Two jaws and their drive link lie on the back of a robot's hand bar. Design the piece that holds them there. Datum: the bar's back face, x = 0 at the jaw pivots, x positive toward the fingertips.

- Jaws are 3 mm thick and turn on 3 mm pins at ±7 mm from the centreline. The pins rise 8 mm and need support at their tops, up to about 100 N each.
- The link is up to 6.5 mm high and slides 10 mm along x. It has two slots, 6.1 mm wide, to be guided at x = −52 and −29; the same guides end its stroke against up to 57 N. Its 20 mm wide head reaches x = −12.5.
- M3 screws come through the bar at those two places.

Keep within 12 mm of the bar, because the mould gap is tight. Particles matter. 40 a year.

Guides, jaw cover and pin support must agree within hundredths, so I mill them as one piece of 6061, anodised.

Two 6 mm posts stand on the bar at x = −52 and −29. They guide the link's slots with 0.1 mm of play and end its stroke. The posts are 6.55 mm high, so the lid above clears the link. They are tapped M3 right through, and the screws pull them down on the bar, which sets every height without shims.

Over the jaws a pad comes down to 3.1 mm and leaves them 0.1 mm to turn freely. It starts at x = −6, 6.5 mm beyond the link's furthest reach. Its 3.05 mm holes steady the pins' tops.

The lid is 1.95 mm thick, 14 mm wide at the tail and 22 mm over the link's head. In all the piece stands 8.5 mm off the bar.

The part in FreeCAD (millimetres):

```python
"""Gripper cover. Here the jaw pivots are at x = -24 and the bar's back face is at y = 3; y points away from the bar, and x toward the fingertips."""

import FreeCAD as App
import Part
from FreeCAD import Vector

PY = Vector(0, 1, 0)
BOTH = (-1, 1)
PLAY = 0.05  # a pivot hole is so much over its pin

BAR_Y = (-5, 3)
GUIDE_X, GUIDE_D = (-76, -53), 6
PIVOT_X = -24
PIVOT_Z = 7
PIVOT_D = 3
LID_Y, LID_PAD, LID_W = (9.55, 11.5), (-30, -18, 6.1), (14, 22)
LID_OUTLINE = [(x, s * w / 2) for s in BOTH for x, w in ((-84, LID_W[0]), (-64, LID_W[0]), (-56, LID_W[1]), (LID_PAD[1], LID_W[1]))[::-s]]
# Like holes: their mouths, diameter (of a thread, the major diameter) and depth
LID_HOLES = {"guide screws": ([Vector(x, BAR_Y[1], 0) for x in GUIDE_X], 3, LID_Y[1] - BAR_Y[1]),
             "jaw pivots": ([Vector(PIVOT_X, LID_PAD[2], s * PIVOT_Z) for s in BOTH], PIVOT_D + PLAY, LID_Y[1] - LID_PAD[2])}


def drill(shape, table):
    tools = [Part.makeCylinder(d / 2, depth, at, PY) for mouths, d, depth in table.values() for at in mouths]
    return shape.cut(tools)


outline = [Vector(x, LID_Y[0], z) for x, z in LID_OUTLINE]
plate = Part.Face(Part.makePolygon(outline + outline[:1])).extrude(PY * (LID_Y[1] - LID_Y[0]))
pad = Part.makeBox(LID_PAD[1] - LID_PAD[0], LID_Y[0] - LID_PAD[2], LID_W[1],
                   Vector(LID_PAD[0], LID_PAD[2], -LID_W[1] / 2))
bosses = [Part.makeCylinder(GUIDE_D / 2, LID_Y[0] - BAR_Y[1], Vector(x, BAR_Y[1], 0), PY) for x in GUIDE_X]

cover = plate.multiFuse([pad] + bosses).removeSplitter()
cover = drill(cover, LID_HOLES)

result = cover
Part.show(result)
```
